Each long side of a pump cabinet is closed by one of these panels, with a removable door over its opening. Positions are from mid-length and from the lower edge.

- Cabinet side: 1,985 mm long, 1,265.7 mm high, with corner posts 50.8 mm wide.
- Door: 1,400 x 1,070 mm, about 26 kg, centred at 610 mm. Four M5 screws at ±685 and at heights 195 and 1,025 mm hold it.
- Through the opening goes an oil tank, 480 mm wide and 980 mm high, carried 4 mm above a floor at 114.3 mm.
- A motor and pump set of 690 kg, 1,180 mm long, 520 mm wide and 700 mm high, goes in end first through one of the two openings. It is then swung round on the floor about its middle, which lies at -220 mm and 497 mm behind the panel.
- Lower fixing: M8 threads behind, at -890, -770 and +760, heights 138 and 180 mm.
- Two 66 mm cut-outs for test gauges at +795, heights 620 and 745 mm, shut by rubber plugs when no gauge is in.
- A trim strip covers the top 57 mm; a 20 mm plug at mid-length passes through both.
- 40 a year.

The tank sets the opening's height. Carried in, it reaches from 118 to 1,098 mm, so the opening runs from 95 to 1,125 mm. That clears it by 23 mm below and 27 mm above. The lower edge lies 19 mm under the cabinet's floor, so nothing catches on it. The motor and pump set needs the width: as it swings, its corner, 645 mm from its middle, passes the panel at -631 mm, 34 mm inside the opening's edge. At 1,330 mm wide the opening leaves the door a lap of 35 mm at each side and 20 mm at top and bottom.

The panel is 3.04 mm S235 sheet, cut flat with every hole in the same run. Clinch nuts in four 6.4 mm holes give the door's M5 screws proper threads, which the sheet alone is too thin for. The lower fixing has 9 mm holes, the gauges 66 mm and the plug 20 mm.

The 95 mm strip under the opening is the weakest part, and the six M8 screws hold the panel beside its two ends. The panel is welded to the posts and painted afterwards.

CAD program (FreeCAD, mm):

```python
"""Pump front. The origin is at mid-length and mid-height, 632.8 above the lower edge; y is up, and z = 0 is the back."""

import FreeCAD as App
import Part
from FreeCAD import Vector

SHEET = 3.04
PLATE = 6.35
THICK = 12.7
CLEAR = {3: 3.4, 4: 4.5, 5: 5.5, 6: 6.6, 8: 9, 10: 11, 12: 13.5, 16: 17.5, 20: 22}
TRACK = 101.6
PUMP_LENGTH = 1985
PUMP_HEIGHT = 1272
PUMP_DOOR = (1400, 1070)
PUMP_FASCIA = 57
CLEAT_XS = (-890, -770, 760)
CLEAT_LENGTH = 90
GAUGE_COVERS = [(795, 620), (795, 745)]


def corners(w, h):
    return [(i * w / 2, j * h / 2) for i, j in ((-1, -1), (1, -1), (1, 1), (-1, 1))]


def plate(outline, thickness, holes=(), windows=()):
    """A flat piece on z = 0. outline: (length, width); holes: (diameter, points); windows: (length, width, points)."""
    length, width = outline
    part = Part.makeBox(length, width, thickness, Vector(-length / 2, -width / 2, 0))
    tools = []
    for d, points in holes:
        for x, y in points:
            tools.append(Part.makeCylinder(d / 2, thickness + 2, Vector(x, y, -1)))
    for length, width, points in windows:
        for x, y in points:
            window = Part.makeBox(length, width, thickness + 2, Vector(x - length / 2, y - width / 2, -1))
            upright = [e for e in window.Edges if e.BoundBox.ZLength > thickness]
            tools.append(window.makeFillet(min(5, width / 3), upright))
    return part.cut(tools)


PUMP_WALL = PUMP_HEIGHT - PLATE
DOOR_LATCHES = corners(PUMP_DOOR[0] - 30, PUMP_DOOR[1] - 240)
PUMP_DOOR_UP = 75 + PUMP_DOOR[1] / 2
CLINCH_HOLE, PLUG_HOLE, GAUGE_HOLE = 6.4, 20, 66
FASCIA_UP, CLEAT_UP, CLEAT_SCREWS = PUMP_WALL - PUMP_FASCIA / 2, TRACK + THICK + CLEAT_LENGTH / 2, [(0, -21), (0, 21)]
FRONT_SCREWS = [(x, CLEAT_UP + y) for x in CLEAT_XS for _, y in CLEAT_SCREWS]


def make_pump_front():
    holes = (
        (CLINCH_HOLE, [(x, y + PUMP_DOOR_UP) for x, y in DOOR_LATCHES]),
        (CLEAR[8], FRONT_SCREWS),
        (PLUG_HOLE, [(0, FASCIA_UP)]),
        (GAUGE_HOLE, GAUGE_COVERS),
    )
    return plate((PUMP_LENGTH, PUMP_WALL), SHEET, [(d, [(x, z - PUMP_WALL / 2) for x, z in points]) for d, points in holes],
                 [(PUMP_DOOR[0] - 70, PUMP_DOOR[1] - 40, [(0, PUMP_DOOR_UP - PUMP_WALL / 2)])])


result = make_pump_front()
Part.show(result)
```
